- Function: ground plate of a screw-driven lift. The lift's frame stands on it, and it ties the screw's lower bearing to the machine's deck.
- Datum: lift axis on the deck's top face, x forward.
- Deck: eight M10 threads at x = −100 and 135, y = ±50 and ±135; a 70 mm hole at x = 20; a 12.5 mm hole under each buffer's stud.
- Frame standing on the plate: two bars at x −60 to 100, y ±114.5 to ±134.5; a back plate at x 100 to 120, 253 wide; a cable post at x −118 to −88, 60 wide.
- Bearing unit at x = 20: body 63 mm, flange 79 mm square, four M8 screws on an 80 mm circle that reach 16 mm below the flange. It must stand square to the lift's rails.
- Four buffers with M8 studs, 23 mm long, at x = −55, y = ±21 and ±62.
- Loads: 9 kN up or down on the bearing unit; 10.6 kN on the buffers together; 1147 N m of tilt on the frame, toward any side, from the arm that the lift carries, at its shoulder's peak torque.
- 200 a year.

The hard demand is squareness after welding, since heat pulls the plate. It is therefore laser cut from 20 mm S235, welded into the frame, and only then faced. The cut is 1 mm deep and 86 mm square, a little larger than the bearing's flange.

That leaves 19 mm, enough for the M8 screws' 16 mm of thread. Thrust downward and the buffers' blows go straight into the deck. Upward pull bends the plate between its bolt rows, 235 mm apart. Without any help from the frame, 529 N m on a section of 246 x 19 mm beside the bearing's hole gives 36 MPa. The arm's tilt pulls at one bolt row with 1147 N m / 0.235 m = 4.9 kN. Even if the two outer bolts took that alone, 40 mm from the bars and each on a strip of 60 x 20 mm, 98 N m would give 24 MPa.

The outline of 275 x 310 mm takes in the frame and all eight bolts. The bearing's hole is 64 mm, so its 63 mm body passes freely. The buffers screw into threads in the plate; their studs end 3 mm below it, in the deck's holes.

The model, in FreeCAD:

```python
"""Lift foot."""

import math

import FreeCAD as App
import Part
from FreeCAD import Vector

CLEAR = {2.5: 2.9, 3: 3.4, 4: 4.5, 5: 5.5, 6: 6.6, 8: 9, 10: 11}
SCREW_X = 20
LIFT_FOOT, LIFT_FOOT_T = (-120, 155, 155), 20
LIFT_BOLTS = [(x, y) for x in (-100, 135) for y in (-135, -50, 50, 135)]
SPOT_FACE = 1
BOTTOM_BUFFERS = [(-55, y) for y in (-62, -21, 21, 62)]
SUPPORT = (63, 79, 80, 27)


def ring(radius, count, start=0):
    angles = [math.radians(start + k * 360 / count) for k in range(count)]
    return [(radius * math.cos(a), radius * math.sin(a)) for a in angles]


def spots(points, z=0):
    return [Vector(x, y, z) for x, y in points]


def block(x0, x1, y0, y1, z0, z1, radius):
    """Box with rounded upright edges."""
    box = Part.makeBox(x1 - x0, y1 - y0, z1 - z0, Vector(x0, y0, z0))
    upright = [e for e in box.Edges if e.BoundBox.ZLength > (z1 - z0) / 2]
    return box.makeFillet(radius, upright)


def drill(shape, places, d, depth):
    """Holes from each place down z."""
    return shape.cut([Part.makeCylinder(d / 2, depth, p, Vector(0, 0, -1)) for p in places])


SUPPORT_SPOTS = [(SCREW_X + x, y) for x, y in ring(SUPPORT[2] / 2, 4, 45)]
SUPPORT_SEAT = SUPPORT[1] + 7


def make_lift_foot():
    t = LIFT_FOOT_T
    plate = block(LIFT_FOOT[0], LIFT_FOOT[1], -LIFT_FOOT[2], LIFT_FOOT[2], 0, t, 10)
    plate = drill(plate, spots(LIFT_BOLTS, t), CLEAR[10], t)
    plate = drill(plate, spots([(SCREW_X, 0)], t), SUPPORT[0] + 1, t)
    half = SUPPORT_SEAT / 2
    plate = plate.cut(block(SCREW_X - half, SCREW_X + half, -half, half, t - SPOT_FACE, t, 8))
    plate = drill(plate, spots(SUPPORT_SPOTS, t), 8, t)
    plate = drill(plate, spots(BOTTOM_BUFFERS, t), 8, t)
    return plate.removeSplitter()


result = make_lift_foot()
Part.show(result)
```
